Under a gripper jaw that slides 4 mm, an M2 screw lies along the travel, and its head trips an inductive switch; this holder carries the screw, which must be adjustable from outside and stay set. Heights are from the jaw's underside: the jaw has a pocket 4.5 mm wide and 1.6 mm deep with an M2 thread in its roof, the cam screw's axis is 3.2 mm below, and the holder runs in a channel 5 mm wide whose floor is 4.8 mm below, with a groove 3.2 mm wide and 1 mm deeper along its middle. The pocket ends 2.25 mm from its thread toward the gripper's axis and 6.75 mm from it outward, with corners of 1.65 mm radius. The load is only the holder's own inertia, and 1,600 are needed a year.

Only inertia loads it, so 6061-T6 is enough, milled from flat bar in two set-ups and anodised black.

A plate 4.4 mm wide and 1.6 mm thick fills the jaw's pocket with 0.05 mm a side. The pocket stops it turning, so one M2 screw holds it. In front of that screw a lug 3 mm long hangs down to carry the cam.

To keep the cam where it is set, the lug takes a screw-locking wire insert in a 2.5 mm hole. That hole reaches 4.45 mm below the jaw. If the lug ended above the channel's floor, only about 0.15 mm would be left under it. I therefore add a foot 2.9 mm wide that runs in the groove, which brings the wall to 0.75 mm and still leaves 0.6 mm under the foot.

The part in build123d (millimetres):

```python
"""Cam holder. Its origin is on its fixing screw, on the face that lies against the roof of the jaw's pocket, 1.6 above the jaw's underside.

SLOT_Z, JAW_Z, CAM_Z and HOLDER_Z count from the gripper's mounting face; the jaw's underside is at JAW_Z.
"""

import math
from build123d import *

SLOT_Z = 28.8
FLOOR_GAP = 0.2
JAW_Z = SLOT_Z + FLOOR_GAP
CAM_Z = 25.8
CAM_LOCK_D = 2.5
HOLDER_W, HOLDER_T, HOLDER_HOLE_D = 4.4, 1.6, 2.2
HOLDER_CORNER = 1.6
HOLDER_Z = JAW_Z + HOLDER_T
LUG_X, LUG_L, LUG_H = 2.1, 3, 6.8
HOLDER_L = HOLDER_W / 2 + LUG_X + LUG_L
FOOT_W, FOOT_H = 2.9, 0.6  # the lug's foot runs in the groove of the cam's way


def polar(r, angle):
    return r * math.cos(math.radians(angle)), r * math.sin(math.radians(angle))


def from_outside(angle, r, z):
    """A plane square to the radius at this angle, with z pointing outward and y up."""
    return Plane((*polar(r, angle), z), x_dir=(*polar(1, angle + 90), 0), z_dir=(*polar(1, angle), 0))


CAM_AT = from_outside(0, LUG_X + LUG_L, CAM_Z - HOLDER_Z).location


def holder_sketch():
    """A cam holder from above, about its screw."""
    with BuildSketch() as sketch:
        with Locations((-HOLDER_W / 2, 0)):
            Rectangle(HOLDER_L, HOLDER_W, align=(Align.MIN, Align.CENTER))
        fillet(sketch.vertices().group_by(Axis.X)[0], HOLDER_CORNER)
    return sketch.sketch


with BuildPart() as holder:
    extrude(holder_sketch(), amount=-LUG_H)
    with Locations((LUG_X, 0, -HOLDER_T)):
        Box(2 * HOLDER_W, 2 * HOLDER_W, LUG_H, align=(Align.MAX, Align.CENTER, Align.MAX), mode=Mode.SUBTRACT)
    with BuildSketch(Plane.XY.offset(-LUG_H)):
        Rectangle(2 * HOLDER_L, HOLDER_W)
        Rectangle(2 * HOLDER_L, FOOT_W, mode=Mode.SUBTRACT)
    extrude(amount=FOOT_H, mode=Mode.SUBTRACT)
    Hole(HOLDER_HOLE_D / 2)
    with Locations(CAM_AT):
        Hole(CAM_LOCK_D / 2)

result = holder.part
```
